- Passes the force of a crank pin to a slotted lever, rolling along the slot as the crank turns half a turn each way.
- Datum: the fixed plate below it.
- Crank pin: hardened, 4 mm, standing up to 6.4 mm above the plate. Its end is plain and nothing is fixed on it.
- Lever: hardened, from 1.05 to 5.85 mm above the plate; slot 8.1 mm wide.
- A fixed ceiling lies 7.5 mm above the plate.
- Side load: about 320 N at full preload, 600 N if the drive jams in mid-stroke.
- The roller must not climb off the pin.
- Packed with grease; 400 a year.

Both neighbours are hardened, so the roller is too: 100Cr6, turned, hardened to 60 HRC, then ground inside and out.

The outside is 8 mm, which leaves 0.1 mm in the slot, so it touches one wall at a time and can roll. The bore is 4.05 mm, for running play on the pin. At 6 mm long, it presses on the pin with 600 / (4 x 6) = 25 MPa, and its plain part covers nearly the lever's whole thickness.

A flange at the bottom, 10 mm across and 0.7 mm thick, keeps it in place. It is wider than the slot and lies about 0.25 mm below the lever, so the lever itself holds the roller down. No clip or groove is needed on the pin, and the parts simply stack up from above.

The model, in build123d:

```python
"""Roller."""

from build123d import *

UP = (Align.CENTER, Align.CENTER, Align.MIN)
RUN = 0.05
CRANK_PIN_D = 4
ROLLER_D, ROLLER_L, ROLLER_FLANGE_D, ROLLER_FLANGE_T = 8, 6, 10, 0.7  # the flange is caught under the lever


def sleeve(outer, inner, length, edge=0.2):
    with BuildPart() as tube:
        Cylinder(outer / 2, length, align=UP)
        chamfer(tube.edges().filter_by(GeomType.CIRCLE), edge)
        if inner:
            Hole(inner / 2)
    return tube.part


with BuildPart() as roller:
    add(sleeve(ROLLER_D, 0, ROLLER_L))
    Cylinder(ROLLER_FLANGE_D / 2, ROLLER_FLANGE_T, align=UP)
    Hole((CRANK_PIN_D + RUN) / 2)

result = roller.part
```
